Close the front of a cat ball's hanging core and carry its front bearing, while letting light from the circuit board reach the shell. In mm from the ball's centre, z forward: the rear half meets it at z = 0, radius 17.2, with screw bosses at x = ±14.9 whose 2.6 mm tips stand 1 high, for 1.4 × 5 screws with 2.7 × 1.15 heads. A strap inside the shell sweeps at radius 17.7. The shell's 14.2 bore spans z 14.05 to 17.7, with a 0.25 washer behind it. The board's top is at z = 10.5, supported at radius 9.4 and angles 200, 340 and 90 degrees. Its edge, at radius 11.5, has a 2 mm wide notch at x = 0 that runs in to y = -9.2. An 8.94 × 3.16 USB socket ends at z = 18, y = -2.5. A 2.4 plunger with a 3.6 × 1 flange rests at z = 12.5, y = 2.5. The motor's back is at z = 6, y = -7.2. Ballast topped with 1.5 mm foam ends at z = 7.1, radius 12.75, 232 and 308 degrees. A thumb presses the front end with 50 N; 300,000 a year.

Light has to pass, so this is a clear grade of ABS, injection moulded with a 1 mm wall. The dome's radius of 17.2 leaves 0.5 mm to the strap.

The journal is a hollow 14 mm stub moulded in one with the dome. One side of the mould forms it, so no parting seam runs along the bearing. Its ring of about 41 mm² takes 50 N at 1.2 MPa, and rounded inside corners lead the load into the dome. The flat 1 mm shoulder at its foot works harder: 50 N spread round 44 mm, with a lever of 3.2 mm to the dome, bends it at up to 22 MPa, about half the yield stress of ABS.

Closing the lid also clamps what lies inside. Three pads press the board on its supports. Two 1.1 mm fingers squeeze the ballast's foam by 0.5 mm, and a third stops 0.1 mm above the motor. The plunger's guide ends 0.3 mm above its flange, so tolerances can't hold the switch down. The screw heads sit in bays cut into the dome, with seats at z = 2.

The part in CadQuery (millimetres):

```python
"""Core front half."""

import math
import cadquery as cq

DRAFT = 0.6  # degrees, on ribs, bosses and bores
FIT = 0.1  # play a side where mouldings run or slide
WALL = 1.0  # core mouldings
ROOT = 0.3  # radius of the inside corners that carry load
MOTOR_ANGLE = -90
DRUM_R = 17.2
DECK_Z = -6
SHOULDER_Z = 13.6
JOURNAL_R, JOURNAL_Z = 7, 18
SCREW_D = 1.4
SCREW_X = 14.9
SCREW_SEAT_Z = 2
BOSS_R, DOWEL_R, DOWEL_H = 1.6, 1.3, 1  # screw bosses, whose tips locate the front half
POST_CIRCLE_R = 9.4
POST_ANGLES = (200, 340, 90)
POST_D = 2.4
BALLAST_H = 7.7
BALLAST_Z = -2.1
FINGER_T, BALLAST_FINGER_R, BALLAST_FINGER_ANGLES, MOTOR_FINGER_R = 1.1, 12, (232, 308), 9.6
BUFFER_T = 1.5
BUFFER_SQUEEZE = 0.5
MOTOR_L = 12
BOARD_T = 0.8
BOARD_Z = 9.7
BOARD_TOP = BOARD_Z + BOARD_T
USB_SHELL = (8.94, 3.16)
USB_Y = -2.5
SWITCH_Y = 2.5
SWITCH_H = 2
PLUNGER_D = 2.4
FLANGE_H = 1
PLUNGER_PLAY = 0.3  # under its guide, so that no tolerance holds the switch down


def polar(r, angle):
    return (r * math.cos(math.radians(angle)), r * math.sin(math.radians(angle)))


def on_ball(ball_r, r):
    """The point (r, z) of a sphere's front half that lies r from the axis."""
    return (r, math.sqrt(ball_r**2 - r**2))


def at_height(ball_r, z):
    """The point (r, z) of a sphere that lies z before its centre."""
    return on_ball(ball_r, z)[::-1]


BALLAST_TOP = BALLAST_Z + BALLAST_H
FINGERS = [*[(BALLAST_FINGER_R, angle, BALLAST_TOP + BUFFER_T - BUFFER_SQUEEZE) for angle in BALLAST_FINGER_ANGLES], (MOTOR_FINGER_R, MOTOR_ANGLE, DECK_Z + MOTOR_L + FIT)]
SCREWS_AT = [(SCREW_X, 0), (-SCREW_X, 0)]
POSTS_AT = [polar(POST_CIRCLE_R, angle) for angle in POST_ANGLES]
PLUNGER_Z = BOARD_TOP + SWITCH_H


def flare(height, draft=DRAFT):
    """How far a drafted side leans out over a height."""
    return height * math.tan(math.radians(draft))


def bay_outline(plane, r, length):
    return plane.moveTo(length, r).lineTo(0, r).threePointArc((-r, 0), (0, -r)).lineTo(length, -r).close()


def screw_bays(r, reach, z):
    """Two bays from z up, round about the screws and running out to `reach` from the axis."""
    lean = flare(SHOULDER_Z)
    foot = bay_outline(cq.Workplane("XY", origin=(SCREW_X, 0, z)), r, reach - SCREW_X)
    bay = bay_outline(foot.workplane(offset=SHOULDER_Z), r + lean, reach - SCREW_X + lean).loft(ruled=True)
    return bay.mirror("YZ", union=True)


ceiling, guide_z = SHOULDER_Z - WALL, PLUNGER_Z + FLANGE_H + PLUNGER_PLAY
shoulder, vault = at_height(DRUM_R, SHOULDER_Z), at_height(DRUM_R - WALL, ceiling)

half = screw_bays(BOSS_R + WALL, DRUM_R + 1, 0)
for r, angle, tip in FINGERS:  # two hold the ballast down through buffers; the third is a hard stop over the motor
    height = ceiling + WALL / 2 - tip
    lean = flare(height)
    finger = (
        cq.Workplane("XY", origin=((r + DRUM_R) / 2, 0, tip))
        .rect(DRUM_R - r, FINGER_T)
        .workplane(offset=height)
        .rect(DRUM_R - r + 2 * lean, FINGER_T + 2 * lean)
        .loft(ruled=True)
        .rotate((0, 0, 0), (0, 0, 1), angle)
    )
    half = half.union(finger)
for x, y in POSTS_AT:  # pads that clamp the board on its posts
    half = half.union(cq.Solid.makeCone(POST_D / 2 - 0.1, POST_D / 2, ceiling + WALL / 2 - BOARD_TOP, cq.Vector(x, y, BOARD_TOP)))
# all these end in the dome's wall
half = half.intersect(cq.Workplane("XY").sphere(DRUM_R - WALL / 2).rotate((0, 0, 0), (0, 0, 1), 45))

section = (
    cq.Sketch()
    .arc((DRUM_R, 0.0), at_height(DRUM_R, SHOULDER_Z / 2), shoulder)
    .segment(shoulder, (JOURNAL_R, SHOULDER_Z))
    .segment((JOURNAL_R, SHOULDER_Z), (JOURNAL_R - 0.04, JOURNAL_Z - 0.4))
    .segment((JOURNAL_R - 0.04, JOURNAL_Z - 0.4), (JOURNAL_R - 0.4, JOURNAL_Z))
    .segment((JOURNAL_R - 0.4, JOURNAL_Z), (0, JOURNAL_Z))
    .segment((0, JOURNAL_Z), (0, JOURNAL_Z - WALL))
    .segment((0, JOURNAL_Z - WALL), (JOURNAL_R - WALL - 0.08, JOURNAL_Z - WALL))
    .segment((JOURNAL_R - WALL - 0.08, JOURNAL_Z - WALL), (JOURNAL_R - WALL, ceiling))
    .segment((JOURNAL_R - WALL, ceiling), vault)
    .arc(vault, at_height(DRUM_R - WALL, ceiling / 2), (DRUM_R - WALL, 0.0))
    .segment((DRUM_R - WALL, 0.0), (DRUM_R, 0.0))
    .assemble()
)
for corner, radius in [
    (shoulder, 2 * ROOT),
    (vault, 2 * ROOT),
    ((JOURNAL_R - WALL, ceiling), 2 * ROOT),
    ((JOURNAL_R - WALL - 0.08, JOURNAL_Z - WALL), ROOT),
    ((JOURNAL_R, SHOULDER_Z), FIT),
]:
    section = section.reset().vertices(cq.selectors.NearestToPointSelector((*corner, 0))).fillet(radius)
section = section.reset()
half = half.union(cq.Workplane("YZ").placeSketch(section).revolve(360, (0, 0, 0), (0, 1, 0)))

# plunger guide
guide_at = cq.Vector(0, SWITCH_Y, guide_z)
half = half.union(cq.Solid.makeCone(PLUNGER_D / 2 + WALL, PLUNGER_D / 2 + WALL + 0.08, JOURNAL_Z - guide_z, guide_at))

half = half.cut(screw_bays(BOSS_R, DRUM_R + 1, SCREW_SEAT_Z))
for x, y in SCREWS_AT:
    half = half.cut(cq.Solid.makeCone(DOWEL_R + FIT / 2, DOWEL_R - FIT / 2, DOWEL_H, cq.Vector(x, y, 0)))
    half = half.cut(cq.Solid.makeCylinder(SCREW_D / 2 + FIT, SCREW_SEAT_Z, cq.Vector(x, y, 0)))
half = half.cut(cq.Solid.makeCone(PLUNGER_D / 2 + FIT + 0.05, PLUNGER_D / 2 + FIT, JOURNAL_Z - guide_z, guide_at))
half = half.cut(cq.Solid.makeCone(PLUNGER_D / 2 + FIT + 0.3, PLUNGER_D / 2, 0.4, guide_at))

usb_l, usb_w = USB_SHELL[0] + 2 * FIT, USB_SHELL[1] + 2 * FIT
usb_lean = flare(WALL, 5)
usb = (
    cq.Workplane("XY", origin=(0, USB_Y, JOURNAL_Z))
    .slot2D(usb_l, usb_w)
    .workplane(offset=-WALL)
    .slot2D(usb_l + 2 * usb_lean, usb_w + 2 * usb_lean)
    .loft(ruled=True)
)
half = half.cut(usb)

result = half
```
